Under each rubber foot pad of a hoverboard we need a stiff part that passes the foot's weight to the frame and works two switches. Measure x and y from the pad's centre, and z from its underside toward the frame.

- Pad: eight rubber studs, 4 mm thick, at (-54, ±16), (-31, ±46), (9, ±48) and (55, ±16). Their heads grip at z = 2.5.
- Room inside the pad: 130 × 118 mm, with corners of 42 mm radius at the -x end and 7 mm at the other.
- Frame: a flat floor at z = 8. The pad must sink 3 mm, then rest on it.
- Switches: flat buttons 16 mm across at (45, ±45), z = 30, reached through 26 mm openings. They are touched at rest and pushed 3 mm. The floor has a 37 mm hole round each, two 5 mm vents at (22.5, ±13), four 6.8 mm screw holes at (42, ±15) and (62, ±15), and pockets within x = 30 to 66, y = ±8.

The worst load is a 120 kg rider on one foot, 1,177 N. We build 200,000 a year, for dry use.

The part has to be flat toward the pad, stop after 3 mm and reach two buttons 30 mm away. One ABS moulding does all three.

The plate is 126 × 114 mm and 2.5 mm thick, which is the studs' grip, so the pad snaps on through eight 4.1 mm holes. A rim and a grid of ribs end at z = 5, and so meet the floor after exactly 3 mm. The ribs are 1.7 mm wide at the root and 1.6 mm at the tip. The four cross ribs clear of the switch openings rest on about 420 mm of floor, and even alone they would carry the rider at 1,177 / (420 × 1.6) = 1.8 MPa.

Two round stubs run to the buttons, tapering from 15 to 14 mm. They are hollow from the pad's side, with 2 mm walls, because solid posts this thick would sink and cool slowly. Ribs and stubs have 1 degree of draft and leave the mould in one direction.

CAD program (FreeCAD, mm):

```python
"""Pad plate. The pad's centre is at x = 156, y = 0 and its underside at z = -28; Z points toward the frame."""

import FreeCAD as App
import Part
from FreeCAD import Vector
import math

DRAFT = 1
PAD = [(88, -62, 45), (224, -62, 10), (224, 62, 10), (88, 62, 45)]
PAD_UNDER = -28
PAD_TRAVEL = 3
PAD_STUDS = [(x, s * y) for x, y in ((102, 16), (125, 46), (165, 48), (211, 16)) for s in (1, -1)]
PLATE_T, STUD_D, STUB_D = 2.5, 4, 15
RECESS_Z = -20
DOME_X = 201
DOME_Y = 45
DOME_Z = 2


def outline(corners, z, grow=0):
    """A rectangle through (x, y, corner radius) at height z, counter-clockwise, moved outward by grow."""
    bends = []
    for k, (x, y, radius) in enumerate(corners):
        before, here, after = Vector(*corners[k - 1][:2], z), Vector(x, y, z), Vector(*corners[(k + 1) % len(corners)][:2], z)
        a, b = (here - before).normalize(), (after - here).normalize()
        point = here + (a - b) * grow
        radius = max(radius + grow, 0)
        middle = point + (b - a) * (radius * (1 - math.sqrt(0.5)))
        bends.append((point - a * radius, middle, point + b * radius, radius))
    edges = []
    for k, (start, middle, end, radius) in enumerate(bends):
        if radius:
            edges.append(Part.Arc(start, middle, end).toShape())
        edges.append(Part.LineSegment(end, bends[(k + 1) % len(bends)][0]).toShape())
    return Part.Wire(edges)


def oblong(x0, x1, y0, y1):
    return [(x0, y0, 0), (x1, y0, 0), (x1, y1, 0), (x0, y1, 0)]


def pairs(points):
    return [(x, side * y) for x, y in points for side in (1, -1)]


def lean(height, draft=DRAFT):
    return abs(height) * math.tan(math.radians(draft))


def prism(corners, z0, z1, draft=0, grow=0):
    """The outline at z0, raised to z1. A positive draft narrows it on the way, a negative one widens it."""
    ends = ((z0, grow), (z1, grow - lean(z1 - z0, draft)))
    return Part.makeLoft([outline(corners, z, size) for z, size in ends], True, True)


def post(diameter, z0, z1, draft=0):
    """A round post of that diameter at z0, raised to z1, with draft as for prism."""
    base, high = Vector(0, 0, z0), z1 - z0
    if draft:
        return Part.makeCone(diameter / 2, diameter / 2 - lean(high, draft), high, base)
    return Part.makeCylinder(diameter / 2, high, base)


def spread(shape, points):
    return [shape.translated(Vector(x, y, 0)) for x, y in points]


under, rib_end, stubs = PAD_UNDER + PLATE_T, RECESS_Z - PAD_TRAVEL, pairs([(DOME_X, DOME_Y)])
plate = prism(PAD, PAD_UNDER, rib_end, DRAFT, -5)
plate = plate.cut(prism(PAD, rib_end, under, DRAFT, -6.7))
ribs = []
for x, half in ((112, 48), (134, 56), (156, 56), (178, 56), (DOME_X, 56)):  # the ribs carry the foot on to the frame
    ribs.append(prism(oblong(x - 0.85, x + 0.85, -half, half), under, rib_end, DRAFT))
for y, x in ((0, 94), (26, 95.2), (-26, 95.2)):
    ribs.append(prism(oblong(x, 218, y - 0.85, y + 0.85), under, rib_end, DRAFT))
plate = plate.multiFuse(ribs).removeSplitter()
plate = plate.multiFuse(spread(post(STUB_D, under, DOME_Z, DRAFT), stubs)).removeSplitter()
plate = plate.cut(spread(post(STUB_D - 4, PAD_UNDER, DOME_Z - 2, DRAFT), stubs))
plate = plate.cut(spread(post(STUD_D + 0.1, PAD_UNDER, under), PAD_STUDS))

result = plate.removeSplitter()
Part.show(result)
```
